This piece carries the bench and canopy of a three-seat garden swing, and joins the two sides of its stand. Heights are from the ground, other sizes from the middle of the swing.

- Legs: 40 mm tubes, upright at the top, 845 to each side. On each side one stands in front and one behind, with axes 24.5 from the centre plane and tops at 1,190. M8 bolts run fore and aft through both legs at 1,170 and 1,055. The legs mustn't shift sideways in the bolts' play.
- Bench: two loops, 691.6 to each side, are welded underneath. The swing axis is at 1,461.
- Canopy: pivots at 1,495, on brackets cut to suit your piece. The cloth passes over the middle at 1,533.

Each loop pulls down with 1,180 N, sitters and bench together, and at the end of every swing 379 N forward or back. The piece works outdoors. We need 20,000 a year.

The legs leave only 9 mm between them, yet the piece must carry the swing's bending there. I use one S355 tube, 40 × 2, bent down at both ends at 130 mm radius and ending at 1,030. A die presses each end hollow from front and rear, 15.5 mm deep, so that the legs lie in cradles and the bolts wedge them against sideways movement.

The hollows run out above the leg tops at 19 degrees and end well below the bends. The thin section keeps about 770 mm³ of modulus: 379 N × 265 mm gives 130 MPa, reversing with each swing. That decides the 2 mm wall, and the creases still need a fatigue test. Between the legs, 1,180 N × 153 mm on the full 2,160 mm³ is only 84 MPa.

The top lies at 1,528, under the cloth. The 9 mm bolt holes are drilled in a jig, and the beam is powder coated after its loops and brackets are welded on.

CAD program (CadQuery, mm):

```python
"""Top beam. Its ends are pressed hollow from both sides, so that the bolts wedge each leg into a cradle."""

import math

import cadquery as cq

SIDES = (-1, 1)

M8_HOLE = 9
BEAM_TUBE = (40, 2)
LEG_TUBE = (40, 1.5)
LEG_X = 845
LEG_R = LEG_TUBE[0] / 2
LEG_TOP = 1190
BEAM_R, BEAM_Z, BEAM_END, BEAM_BEND, BEAM_BOLTS = BEAM_TUBE[0] / 2, 1508, 1030, 130, (1170, 1055)
BEAM_PATH = (
    cq.Workplane("XZ")
    .moveTo(-LEG_X, BEAM_END)
    .lineTo(-LEG_X, BEAM_Z - BEAM_BEND)
    .tangentArcPoint((-LEG_X + BEAM_BEND, BEAM_Z), relative=False)
    .lineTo(LEG_X - BEAM_BEND, BEAM_Z)
    .tangentArcPoint((LEG_X, BEAM_Z - BEAM_BEND), relative=False)
    .lineTo(LEG_X, BEAM_END)
    .wire()
)
BEAM_POINTS = [(s * LEG_X, z) for s in SIDES for z in BEAM_BOLTS]
HOLLOW, RUN_OUT = 15.5, 19  # the legs nest so deep in the beam's pressed ends; above them the hollows run out at this angle
LEG_Y = BEAM_R + LEG_R - HOLLOW


def beam_rod(radius):
    """Solid rod along the beam's path."""
    return cq.Workplane("XY", origin=(-LEG_X, 0, BEAM_END)).circle(radius).sweep(BEAM_PATH)


def hollows(radius):
    """Rods that lie where the legs will, and lean away from the beam above them."""
    bend = 30
    knee = LEG_TOP + 6
    dy, dz = math.sin(math.radians(RUN_OUT)), math.cos(math.radians(RUN_OUT))
    trim = bend * math.tan(math.radians(RUN_OUT / 2))
    path = (
        cq.Workplane("YZ")
        .moveTo(LEG_Y, BEAM_END - 1)
        .lineTo(LEG_Y, knee - trim)
        .tangentArcPoint((LEG_Y + trim * dy, knee + trim * dz), relative=False)
        .lineTo(LEG_Y + 70 * dy, knee + 70 * dz)
        .wire()
    )
    rod = cq.Workplane("XY", origin=(0, LEG_Y, BEAM_END - 1)).circle(radius).sweep(path)
    pair = rod.mirror("XZ", union=True)
    return pair.translate((-LEG_X, 0, 0)).union(pair.translate((LEG_X, 0, 0)))


d, wall = BEAM_TUBE
bore = beam_rod(d / 2 - wall).cut(hollows(LEG_R + wall))
bolt_holes = cq.Workplane("XZ").pushPoints(BEAM_POINTS).circle(M8_HOLE / 2).extrude(d, both=True)
beam = beam_rod(d / 2).cut(bolt_holes).cut(hollows(LEG_R)).cut(bore)

result = beam
```
